A touch display hangs by two ears between two upright steel stays, and a hand knob on an M6 rod through all of them clamps both height and tilt. Between each ear and its stay is a 4 mm gap for this part, 600 a year. The stay is 3 mm thick and 22 mm wide, with a 10 mm slot in which the rod slides. With its housing and computer the display weighs about 1.5 kg, and its centre of gravity lies some 43 mm in front of the rod. When clamped, the display must not turn under a 20 N press 124 mm from the rod; when loosened, it should move smoothly.

The press makes 2.5 N m. On the display's lower edge it turns the same way as the weight, which adds 0.6 N m, so friction at the two bushes must hold 3.1 N m. A 22 mm disc uses the stay's full width and rubs at a mean radius of nearly 8 mm. With a friction of 0.3, two faces then need about 660 N of clamp force, within reach of a hand knob on M6.

The disc is 4 mm thick to fill the gap. From it a 9.6 mm spigot enters the 10 mm slot, so the bush guides the rod and its thread doesn't saw at the slot's edges. The spigot is 2.6 mm long, 0.4 mm less than the stay's thickness, so the clamp squeezes the stay and not the spigot. A 6.2 mm hole passes the rod.

Phenolic laminate grips dry, carries the pressure and slides over painted metal without seizing. It is turned, drilled and parted off in one go.

The part in CadQuery (millimetres):

```python
"""Slot bush."""

import cadquery as cq

STAY_SLOT_W = 10
STAY_W = 22
STAY_INSIDE = 135.6
STAY_T = 3
EAR_OUTSIDE = 131.6

# friction washer; its spigot runs in the stay's slot
bush = (
    cq.Workplane("XY")
    .circle(STAY_W / 2)
    .extrude(STAY_INSIDE - EAR_OUTSIDE)
    .faces(">Z")
    .workplane()
    .circle((STAY_SLOT_W - 0.4) / 2)
    .extrude(STAY_T - 0.4)
    .faces(">Z")
    .workplane()
    .hole(2 * 3.1)
)

result = bush
```
